Between the two front legs of a spraying drone runs a level member that ties them together and carries equipment. It ends in a round 16.1 mm socket on each leg, about 20 mm deep, whose floor lies 251.4 mm from the aircraft's middle. Slit rings for a 16 mm round grip it at 16, 60, 138 and 182 mm to the right of the middle. The first two hold a 390 g pump whose centre is 53 mm behind the member, the others a 90 g radar. A full landing at 2 g spreads the splayed legs and pulls on it with about 300 N. It lies under the tank, where spray and wash water drip on it; 600 are made a year.

The sockets and rings settle a 16 mm round, so what is left is how much metal to put in it. I saw it from stock 6061 tube with a 1 mm wall and anodise it; a solid bar would weigh over four times as much.

The tube has 47 mm2, so the legs' pull of 300 N gives 6.4 MPa. At 2 g the pump weighs 7.7 N and sits near the middle, which bends the tube with at most 0.9 N m, or 5.4 MPa at a section modulus of 166 mm3. Its offset adds 0.4 N m of twist, which is smaller still.

The length is 502.3 mm, 0.2 mm short of each socket's floor. There are no holes: the ends are bonded, and the rings can be slid and turned before they are tightened.

CAD program (build123d, mm):

```python
"""Cross tube, drawn along Z from its left end; the aircraft's middle is at Z = 251.15."""

import math
from build123d import *

ARM_Z = 638                                    # height of the rotor arms' plane over the floor
CLEAR = {3: 3.4, 4: 4.5, 5: 5.5, 6: 6.6}       # clearance holes
PLATE_T, DECK_GAP = 2.5, 50
LOWER_Z = ARM_Z - DECK_GAP / 2 - PLATE_T
RAIL_X = 169.5
LEG_SPLAY = 16.5
BRACE_D = 16
BRACE_WALL = 1
BRACE_Z = 270
BRACE_FLOOR = 19
BRACE_DOWN = (LOWER_Z - BRACE_Z) / math.cos(math.radians(LEG_SPLAY))
BRACE_X = RAIL_X + BRACE_DOWN * math.sin(math.radians(LEG_SPLAY))
BRACE_LENGTH = round(2 * (BRACE_X - BRACE_FLOOR) - 0.4, 1)
outside = BRACE_D
bore = BRACE_D - 2 * BRACE_WALL
length = BRACE_LENGTH
holes = ()
hole = CLEAR[4]

with BuildPart() as piece:
    with BuildSketch():
        Circle(outside / 2)
        Circle(bore / 2, mode=Mode.SUBTRACT)
    extrude(amount=length)
    for z in holes:
        with Locations((0, 0, z)):
            Cylinder(hole / 2, 2 * outside, rotation=(0, 90, 0), mode=Mode.SUBTRACT)

result = piece.part
```
